In a rotary valve, this piece turns a glass rotor and passes a spring's 140 N to it, while the rotor must stay free to lie flat on its mating face. The datum is the rotor's back, which has two blind holes 2 mm deep, 5.5 mm either side of the axis, 2.6 and 2.1 mm across. Four disc springs, 16 x 8.2 mm, and a shim fill the space from 3.3 to 6 mm behind the datum. A bearing of 8 mm bore follows, to 11 mm. The motor's coupling starts at 14.2 mm, with a slot 3.1 mm wide and 5.5 mm deep, centred 1 mm off the axis. Seen from the rotor, with its 2.6 mm hole straight above the other, the slot runs upright and lies to the right of the axis. The housing's bore is 17.2 mm. Torque reaches 210 N mm, and the pumped liquid (water, ethanol or bleach) may seep in. Make 1,500 a year.

Pressing on the rotor's whole back would force it to follow the shaft's tilt. Instead a pad 5 mm across and 0.3 mm high pushes at its middle, at 140 / 19.6 = 7 MPa, and the rotor rocks on it into full contact.

Torque goes through two pressed pins, 2.5 and 2 mm. They are unequal, so the rotor fits one way only. Their holes go through a head 16.8 mm across and 3 mm thick, which also covers the springs.

The stem is 7.97 mm, to slide in the bearing as the springs move. It ends in a tang 3 mm thick and 5.5 mm long, milled 1 mm off centre to match the slot, with 0.5 mm lead-ins. It stops 0.5 mm short of the slot's floor. The rest is turned from titanium grade 5, which withstands water, ethanol and bleach. 303 stainless would stand seepage of water and ethanol, but not bleach, which pits it and could make the stem stick in the bearing. Nor would 316 do: water pumped through the valve does not rinse the shaft behind the rotor, and bleach left in the gap between stem and bearing pits that steel too. At assembly the stem is coated with PFPE grease, which bleach does not attack, as titanium can gall on the bearing's steel. The grease also fills the gap, to keep bleach off the bearing's bore.

CAD program (build123d, mm):

```python
"""Valve shaft.

z = 0 lies under the head, 3.3 mm behind the rotor's back, and z points to the rotor.
Names in _Y, and TANG_END, count backward from a plane 2.2 mm behind the rotor's back.
Titanium grade 5; the stem is coated with PFPE grease at assembly.
"""

from build123d import *

PIN_TIGHT = 0.02
SEAT_T = 3.5
HOUSING_T = 5
HEAD_Y = -SEAT_T - HOUSING_T
STATOR_T = 2.5
ROTOR_D = 16.8
ROTOR_T = 3.8
PIN_R = 5.5
PINS = [(2.5, PIN_R), (2, -PIN_R)]  # diameter, y: unequal, so that the rotor goes on one way only
SHAFT_HEAD_T, SHAFT_D, PAD_D, PAD_H = 3, 7.97, 5, 0.3  # the rotor tilts on the pad into full contact
TANG_W, TANG_L, TANG_X, TANG_LEAD = 3, 5.5, 1, 0.5  # off centre, so that the valve couples one way only
FACE_Y = HEAD_Y + STATOR_T
SPRING_Y = FACE_Y + ROTOR_T + PAD_H + SHAFT_HEAD_T
TANG_END = 17


def outline(*corners):
    """A face through corners (x, y), or (x, y, radius) where they are round."""
    with BuildSketch(mode=Mode.PRIVATE) as face:
        Polygon(*[c[:2] for c in corners], align=None)
        for c in corners:
            if len(c) == 3:
                fillet(face.vertices().sort_by_distance((*c[:2], 0))[0], c[2])
    return face.sketch


def turned(*profile):
    """Revolves (diameter, z) points about z."""
    with BuildPart(mode=Mode.PRIVATE) as body:
        with BuildSketch(Plane.XZ):
            Polygon(*[(d / 2, z) for d, z in profile], align=None)
        revolve(axis=Axis.Z)
    return body.part


end, top = SPRING_Y - TANG_END, SHAFT_HEAD_T
with BuildPart() as shaft:  # z = 0 under the head
    add(turned((0, top + PAD_H), (PAD_D, top + PAD_H), (PAD_D, top), (ROTOR_D, top), (ROTOR_D, 0), (SHAFT_D, 0),
               (SHAFT_D, end + TANG_LEAD), (SHAFT_D - 2 * TANG_LEAD, end), (0, end)))
    with BuildSketch(Plane.XZ):  # the flats of the tang, with a lead-in
        for s in (-1, 1):
            flat = TANG_X + s * TANG_W / 2
            add(outline((flat - s * TANG_LEAD, end), (flat, end + TANG_LEAD), (flat, end + TANG_L), (s * SHAFT_D, end + TANG_L), (s * SHAFT_D, end)))
    extrude(amount=SHAFT_D, both=True, mode=Mode.SUBTRACT)
    for d, y in PINS:
        with Locations((0, y, top)):
            Hole((d - PIN_TIGHT) / 2, top)

result = shaft.part
```
